Two trolley wheels let a coach pull a 30 kg loaded ball launcher across courts and paths. We need the axle that joins them to the chassis.
- Wheels: plain 10 mm bore, bush 34 mm long, centred 178 mm either side of the middle. A 1 mm shim runs inside each wheel.
- A washer and an M6 screw hold each wheel on from the end.
- The chassis is a 3 mm steel plate whose top lies 5 mm below the wheels' axis. It runs under the axle out to 152 mm from the middle.
- M5 × 12 screws come up through the plate 145 mm either side of the middle, and hang it on the axle.
- Load: 150 N on each wheel, three times that over kerbs.
- Dust and damp grass; 300 a year.

The wheels turn on plain bushes, so the axle stands still and only needs smooth ends and a firm seat. I turn it from free-cutting steel, which suits the threads and cross holes, and zinc plate it against damp.

The body is 12 mm with 9.95 mm journals. The shoulders at 160 mm stop the shims, and the ends at 195.3 mm stand 0.3 mm proud of the bushes, so the end washers tighten on the axle and leave the wheels free.

Over a kerb, 450 N acts 33 mm outside the screws from which the plate hangs. The cross hole leaves a section modulus of about 64 mm³ there: 450 · 33 / 64 = 232 MPa, under the 400 MPa or so at which cold-drawn bar of this steel yields.

A flat milled 5 mm from the axis seats the body on the plate and stops it turning. It just misses the journals. The cross holes are tapped M5 right through, and each screw gets 9 mm of thread. The M6 end threads are 14 mm deep.

CAD program (build123d, mm):

```python
"""Axle. It lies along z with its middle at the origin; +y points down, to the chassis plate."""

import math
from build123d import *

def tan(degrees):
    return math.tan(math.radians(degrees))


THICK = 3
BASE_Z = 56
BASE_TOP = BASE_Z + THICK
TYRE_D = 128
AXLE_Z = TYRE_D / 2
AXLE_D, JOURNAL_D, AXLE_SHOULDER_Y, AXLE_END_Y, AXLE_SCREW_Y = 12, 10, 160, 195.3, 145
AXLE_FLAT = AXLE_Z - BASE_TOP
DOWN = (Align.CENTER, Align.CENTER, Align.MAX)
FLIP = Rot(180, 0, 0)


def chamfered(corners):
    """A lathe section (diameter, z) or (diameter, z, chamfer), with its chamfers worked out."""
    points = []
    for k, (d, z, *size) in enumerate(corners):
        if not size:
            points.append((d, z))
            continue
        for to_d, to_z, *_ in (corners[k - 1], corners[(k + 1) % len(corners)]):
            share = size[0] / math.hypot((to_d - d) / 2, to_z - z)
            points.append((d + (to_d - d) * share, z + (to_z - z) * share))
    return points


def turn(corners, mode=Mode.ADD):
    """Revolves a lathe section about z."""
    with BuildSketch(Plane.XZ) as section:
        Polygon(*[(d / 2, z) for d, z in chamfered(corners)], align=None)
    revolve(section.sketch, axis=Axis.Z, mode=mode)


def holes(places, d, depth=60, mode=Mode.SUBTRACT):
    """Round holes, each as far above its place as below."""
    with Locations(*places):
        Cylinder(d / 2, depth, mode=mode)


HERE = Location()
AXLE_SECTION = [(0, AXLE_END_Y), (JOURNAL_D - 0.05, AXLE_END_Y, 0.5), (JOURNAL_D - 0.05, AXLE_SHOULDER_Y), (AXLE_D, AXLE_SHOULDER_Y, 0.3)]
AXLE_SECTION += [(d, -z, *c) for d, z, *c in reversed(AXLE_SECTION)]
AXLE_THREAD, AXLE_DRILL = 14, 18  # depths of the M6 holes in its ends


def blind_thread(place, d, core, thread, drilled):
    """A tapped hole that ends in the drill's point, entering against the place's z."""
    with Locations(place):
        Cylinder(d / 2, thread, align=DOWN, mode=Mode.SUBTRACT)
        Cylinder(core / 2, drilled, align=DOWN, mode=Mode.SUBTRACT)
    with Locations(place * Pos(0, 0, -drilled)):
        Cone(0, core / 2, core / 2 / tan(59), align=DOWN, mode=Mode.SUBTRACT)


with BuildPart() as axle:
    turn(AXLE_SECTION)
    with Locations((0, AXLE_FLAT, 0)):  # the flat on which it lies on the base
        Box(AXLE_D, AXLE_D, 2 * AXLE_END_Y, align=(Align.CENTER, Align.MIN, Align.CENTER), mode=Mode.SUBTRACT)
    holes([Location((0, 0, s * AXLE_SCREW_Y), (90, 0, 0)) for s in (-1, 1)], 5)
    for end in (HERE, FLIP):
        blind_thread(end * Pos(0, 0, AXLE_END_Y), 6, 5, AXLE_THREAD, AXLE_DRILL)

result = axle.part
```
